- A round yellow cover over a robot's shoulder joint and its cable plug.
- Datum: the floor under the robot's centre; x to its left, y to its back. The shoulder's middle is at z = 1,108.
- Inside: a 40 mm square steel bar, level, z = 1,090 to 1,130, ends at x = 180. Its rear face, y = 20, has an M4 thread at x = 171, z = 1,110.
- An upright arm sleeve, 66 across, stands at x = 205 and ends at z = 1,084. A 62 mm plate lies on top of it.
- A cable loop reaches x = 232, z = 1,140.
- The chest shell ends at x = 161.
- It goes on from the side, with the arm in place, and comes off for service.
- The whole robot must stay within x = 300.
- Wiped daily. 120 a year.

The cap needs a dome outside, a screw boss inside and an edge that follows the chest. Sintered PA12 gives all three in one piece without a tool; it is then sanded and painted.

The outside radius is 59 mm, ending in a dome at x = 253. With a 2.5 mm wall that leaves room for plate, plug and cable loop. Below, a 68 mm slot open towards the body lets the cap slide in past the arm and leaves 1 mm round it. The rim there has a 0.8 mm radius, since the slot would otherwise run the wall out to a knife edge. The inner edge follows the chest's surface at 1 mm. Behind, the chest is shallower (101 mm against 113 at the shoulder's height), and an edge cut to the front's depth there too would leave a gap of about 4 mm. So the half behind y = 0 is cut to the depth behind, the fourth column of TORSO, with the same 1 mm.

One M4 screw from behind holds it. Its 14 mm boss stands on the bar's rear face, with 4 mm of plastic under the head and a 9 mm sink that hides it.

CAD program (CadQuery, mm):

```python
"""Left shoulder cap."""

import math
import cadquery as cq

REVEAL = 1  # gap to the chest shell and to the arm sleeve
COVER_FLOOR, COVER_SINK = 4, 9  # plastic under the screw's head, and diameter of the sink round it
TORSO = ((780, 137, 107, 107, 2.3), (800, 136, 105, 105, 2.3), (840, 135, 102, 102, 2.3), (880, 137, 103, 103, 2.4), (950, 147, 110, 104, 2.5),
         (1015, 157, 120, 105, 2.6), (1050, 162, 122, 105, 2.7), (1083, 167, 119, 104, 2.7), (1108, 169, 113, 101, 2.7), (1131, 167, 105, 96, 2.7),
         (1155, 162, 92, 87, 2.6), (1170, 152, 82, 79, 2.5), (1186, 124, 71, 71, 2.3), (1199, 90, 65, 65, 2.1), (1208, 69, 63, 63, 2),
         (1218, 63, 62, 62, 2), (1230, 62, 62, 62, 2), (1275, 62, 62, 62, 2))
FRONT, BACK = 2, 3  # the columns of depth
ARMHOLE_X = 161
SHOULDER_Z, CAP_R, CAP_END, CAP_DOME, CAP_SCREW_X = 1108, 59, 253, 46, 171
CAP_RIM = 0.8  # radius on the rim round the upper arm, so that the wall doesn't run out to a knife edge
ARM_X = 205
ARM_D = 66
LIMB_WALL = 2.5
CLEAR = {3: 3.4, 4: 4.5, 5: 5.5, 6: 6.6, 8: 9}  # ISO 273 medium clearance holes
MAST = 40
BAR_Z = 1090


def room(x, y, z):
    """A box between two values on each axis."""
    return cq.Workplane().box(x[1] - x[0], y[1] - y[0], z[1] - z[0], centered=False).translate((x[0], y[0], z[0]))


def rod(d, start, long):
    """A cylinder that runs along +Y from its start."""
    return cq.Workplane("XZ", origin=start).circle(d / 2).extrude(-long)


def even(rows, step):
    """Rows at even steps, on curves that pass through the given ones and never overshoot them."""
    runs = [math.hypot(b[0] - a[0], max(abs(b[1] - a[1]), abs(b[2] - a[2]))) for a, b in zip(rows, rows[1:])]
    rates = [[(v - u) / h for u, v in zip(a, b)] for a, b, h in zip(rows, rows[1:], runs)]
    slopes = [rates[0], *([2 * p * q / (p + q) if p * q > 0 else 0 for p, q in zip(a, b)] for a, b in zip(rates, rates[1:])), rates[-1]]
    marks, count, out = [sum(runs[:i]) for i in range(len(rows))], round(sum(runs) / step), []
    for i in range(count + 1):
        s = marks[-1] * i / count
        k = min(sum(mark <= s for mark in marks), len(runs)) - 1
        t, h = (s - marks[k]) / runs[k], runs[k]
        out.append([(1 + 2 * t) * (1 - t) ** 2 * a + t * (1 - t) ** 2 * h * p + t * t * (3 - 2 * t) * b + t * t * (t - 1) * h * q
                    for a, b, p, q in zip(rows[k], rows[k + 1], slopes[k], slopes[k + 1])])
    return out


def ring(z, half, deep, full, count=28):
    """Points round one section, from the middle of the back."""
    points = []
    for k in range(count):
        u, v = -math.sin(2 * math.pi * k / count), math.cos(2 * math.pi * k / count)
        size = (abs(u) ** full + abs(v) ** full) ** (1 / full)
        points.append(cq.Vector(half * u / size, deep * v / size, z))
    return points


def skin(rows, depth=FRONT, inset=0):
    """The body through these rows, as deep behind as in front, and smaller all over by inset."""
    grid = [ring(*r) for r in even([(r[0], r[1], r[depth], r[4]) for r in rows], 11)]
    wires = []
    for i, points in enumerate(grid):
        below, above, moved = grid[max(i - 1, 0)], grid[min(i + 1, len(grid) - 1)], []
        for k, point in enumerate(points):
            out = (points[(k + 1) % len(points)] - points[k - 1]).cross(above[k] - below[k]).normalized()
            if i in (0, len(grid) - 1):  # the two ends stay flat
                out = cq.Vector(out.x, out.y, 0) * (1 / (1 - out.z**2))
            moved.append(point - out * inset)
        spline = cq.Edge.makeSpline(moved, periodic=True, parameters=list(range(len(moved) + 1)))
        wires.append(cq.Wire.assembleEdges([spline]))
    return cq.Workplane(obj=cq.Solid.makeLoft(wires))


def bullet(inset):
    root, top = ARMHOLE_X - 20 - inset, SHOULDER_Z + CAP_R - inset
    return (
        cq.Workplane("XZ")
        .moveTo(root, SHOULDER_Z)
        .lineTo(CAP_END - inset, SHOULDER_Z)
        .ellipseArc(CAP_DOME - inset, CAP_R - inset, 0, 90)
        .lineTo(root, top)
        .close()
        .revolve(360, (0, SHOULDER_Z), (1, SHOULDER_Z))
    )


screw = (CAP_SCREW_X, MAST / 2, BAR_Z + MAST / 2)  # from behind
cap = bullet(0).cut(bullet(LIMB_WALL).cut(rod(14, screw, 60)))
cap = cap.cut(
    cq.Workplane("XY", origin=(ARM_X - 50, 0, SHOULDER_Z - 70))
    .slot2D(100 + ARM_D + 2 * REVEAL, ARM_D + 2 * REVEAL)
    .extrude(50)
)

outside = bullet(0).shells().val()


def on_rim(edge):
    """Whether an edge lies on the outside, round the upper arm."""
    middle = edge.positionAt(0.5)
    return (
        ARMHOLE_X <= middle.x <= CAP_END
        and middle.z <= SHOULDER_Z - CAP_R / 2
        and outside.distance(cq.Vertex.makeVertex(*middle.toTuple())) < 0.01
    )


cap = cap.edges().filter(on_rim).fillet(CAP_RIM)

for depth, y in ((FRONT, (-100, 0)), (BACK, (0, 100))):  # the chest is shallower behind
    cap = cap.cut(skin(TORSO, depth, -REVEAL).intersect(room((0, ARMHOLE_X + REVEAL), y, (1020, 1180))))

cap = cap.cut(rod(CLEAR[4], screw, 60))
cap = cap.cut(rod(COVER_SINK, (screw[0], screw[1] + COVER_FLOOR, screw[2]), 60))

result = cap
```
